- Keeps a battery cell from sliding and rattling in its bay, in a portable floor robot.
- Cell: 18.4 mm in diameter, 35 g, normally 68 mm long. Replacements can be up to 70 mm.
- Bay: 72.2 mm long at the height of the cell's axis, with flat end walls.
- The cell goes in and out through the open underside. It is tilted out by one end, so it needs some give along its length.
- Vibration from two small motors; dry.
- The pad stays in place when the cell is changed.
- One per robot, 200,000 a year.

Cell lengths vary, so the bay has slack and something elastic must fill it. A 68 mm cell leaves 72.2 − 68 = 4.2 mm. A foam pad 6 mm thick is squeezed there by about a third, enough to keep light contact. A 70 mm cell leaves 2.2 mm, and the pad still goes in.

The same softness allows removal. The cell is pushed against the pad, its other end comes free, and it tilts out.

A pad at one end is sufficient, since it holds the cell against the opposite wall. It is 12 mm square, smaller than the cell's 18.4 mm end, with corners rounded to 0.8 mm.

Die-cut adhesive foam is the simplest way to make it. The adhesive holds it on the end wall when the cell is out.

CAD program (CadQuery, mm):

```python
"""Cell pad."""

import cadquery as cq

CELL_PAD = (12, 12, 6)  # foam, squeezed by a third; the bay takes cells up to 70 long


def foam_pad(length, width, thickness):
    """Drawn at its free thickness."""
    return (
        cq.Workplane("XY")
        .rect(length, width)
        .extrude(thickness)
        .edges("|Z")
        .fillet(0.8)
    )


result = foam_pad(*CELL_PAD)
```
